Where a clamping track opens through the edge of a cart, a small bracket guards the mouth and catches a dropped bolt. It has a shelf and two upright sides; design the side. Datum: the edge beam's outer face and the shelf's underside.

- Welded to the beam's face and to the end of the shelf, which is 6 thick and reaches 50 out.
- The track's mouth lies between 30 and 63 up.
- The deck overhangs the beam by 12, with its underside 63 up. Beyond that the side must stay well below the deck's top at 71, so that loads don't catch on it.
- Someone will step on the shelf: 1 kN at its outer edge, shared by two sides.
- Welds must be able to run through the inner lower corner.
- Quantity: 400 a year.

A flat plate is enough. I cut it by laser from 6 mm S235, the thickness of the shelf it joins.

It reaches 50 mm out, as far as the shelf. At the beam it is 58 high, which covers most of the mouth and leaves 5 mm under the deck's overhang. That height holds for the 12 mm below the overhang; from there the top slopes to 42 at the nose, 29 below the deck's top, so a load slid over the edge passes above it.

The inner lower corner is cut off 9 x 9. The welds of side, shelf and beam would otherwise meet in one point.

That leaves 49 mm of weld length at the beam. A footstep puts 500 N on each side at 50 mm, or 25 N m. On a 49 x 6 section that is 10 MPa.

The part in CadQuery (millimetres):

```python
"""Bracket cheek."""

import cadquery as cq

OVERHANG = 12
BRACKET_OUT = 50
BRACKET_H = 58
BRACKET_NOSE = 42
BRACKET_T = 6
SNIPE = 9

result = (
    cq.Workplane("XY")
    .polyline([
        (SNIPE, 0),
        (BRACKET_OUT, 0),
        (BRACKET_OUT, BRACKET_NOSE),
        (OVERHANG, BRACKET_H),
        (0, BRACKET_H),
        (0, SNIPE),
    ])
    .close()
    .extrude(BRACKET_T / 2, both=True)
)
```
